The blind end of a slewing drive's worm tube needs a closure that stays tight outdoors at IP65 and takes the worm's thrust, 50 kN in work and up to 223 kN when a load is held. All positions count from the tube's end face: the bore is 88.9 mm, the bearing's cup ends 7 mm inside with a shim pack of 0.5 to 1.5 mm against it, the worm's 42 mm tail turns up to 4 mm inside, and four M12 threads, 20 mm deep, lie at ±48 by ±23.5 mm on a lozenge-shaped boss 130 x 98 mm. The yearly need is 1,000.

This is a thrust plate first and a lid second. Pushed in its middle and held at four corners, it wants depth, so the flange is 26 mm thick and cast in 42CrMo4. The M12 screws, class 12.9, take 56 kN each at the worst load.

A 6 mm spigot reaches into the bore to press on the shims, with 0.04 mm play. It would strike the worm's tail if it were solid, so a hollow about 53 mm wide is cast in. Its floor lies 1 mm outside the end face and leaves 5 mm to the tail and 25 mm of metal. The hollow has 5° draft and a 6 mm radius at the floor, and needs no machining.

An O-ring of 2 mm cord in the spigot seals the bore. The outline follows the boss, with 1° draft.

CAD program (CadQuery, mm):

```python
"""End cap."""

import math
import cadquery as cq

CHAMFER = 1
CAP_RING = (85, 2)
GROOVE_DEPTH, GROOVE_WIDTH = 0.8, 1.35  # in cords
CAP_RING_Z = -3
TUBE_R = 49
LOBE_R = 65
LOBE_ANGLE = 30.5
LOBE_ROUND = 4
BLEND = 6
DRAFT = 1  # on the outline
CAP_T = 26
CAP_SCREWS = [(x, y) for x in (-48, 48) for y in (-23.5, 23.5)]
CAP_SCREW_SEAT = (13.5, 20, 13)
SPIGOT_L, SPIGOT_PLAY = 6, 0.04
HOLLOW_D, HOLLOW_Z, HOLLOW_DRAFT = 54, 1, 5
BEARING_D = 88.9


def polar(radius, angle):
    return radius * math.cos(math.radians(angle)), radius * math.sin(math.radians(angle))


def o_ring_groove(bore, cord, z):
    """Ring to cut from a spigot that seals in this bore."""
    return (
        cq.Workplane("XZ")
        .moveTo(bore / 2 - GROOVE_DEPTH * cord + cord / 2, z)
        .rect(cord, GROOVE_WIDTH * cord)
        .revolve(360, (0, 0, 0), (0, 1, 0))
    )


def lozenge(workplane):
    """Outline of the cap and its boss: two lobes whose flanks are tangent to the tube."""
    touch = LOBE_ANGLE + math.degrees(math.acos(TUBE_R / LOBE_R))
    # the lobe's arc ends where the rounding of its corner begins
    lobe = touch - math.degrees(math.acos((TUBE_R - LOBE_ROUND) / (LOBE_R - LOBE_ROUND)))
    middle = (lobe + touch) / 2

    def rounding(center_angle, angle):
        x, y = polar(LOBE_R - LOBE_ROUND, center_angle)
        dx, dy = polar(LOBE_ROUND, angle)
        return x + dx, y + dy

    outline = workplane.moveTo(*polar(TUBE_R, -touch))
    for turn in (0, 180):
        outline = (
            outline.lineTo(*rounding(turn - lobe, turn - touch))
            .threePointArc(rounding(turn - lobe, turn - middle), polar(LOBE_R, turn - lobe))
            .threePointArc(polar(LOBE_R, turn), polar(LOBE_R, turn + lobe))
            .threePointArc(
                rounding(turn + lobe, turn + middle), rounding(turn + lobe, turn + touch)
            )
            .lineTo(*polar(TUBE_R, turn + touch))
            .threePointArc(polar(TUBE_R, turn + 90), polar(TUBE_R, turn + 180 - touch))
        )
    return outline.close()


def cap_body():
    """Flange, spigot, O-ring groove and screw seats."""
    top = cq.Plane(origin=(0, 0, CAP_T), xDir=(1, 0, 0), normal=(0, 0, -1))
    flange = lozenge(cq.Workplane(top)).extrude(CAP_T, taper=DRAFT)
    spigot = (
        cq.Workplane("XY")
        .circle((BEARING_D - SPIGOT_PLAY) / 2)
        .extrude(-SPIGOT_L)
        .faces("<Z")
        .edges()
        .chamfer(CHAMFER / 2)
    )
    return (
        flange.union(spigot)
        .cut(o_ring_groove(BEARING_D, CAP_RING[1], CAP_RING_Z))
        .faces(">Z")
        .workplane(origin=(0, 0, CAP_T))
        .pushPoints(CAP_SCREWS)
        .cboreHole(*CAP_SCREW_SEAT)
    )


def cap_hollow():
    """The cast hollow that clears the worm's tail."""
    return (
        cq.Workplane("XY", origin=(0, 0, -2 * SPIGOT_L))
        .circle(HOLLOW_D / 2)
        .extrude(2 * SPIGOT_L + HOLLOW_Z, taper=HOLLOW_DRAFT)
        .faces(">Z")
        .edges()
        .fillet(BLEND)
    )


result = cap_body().cut(cap_hollow())
```
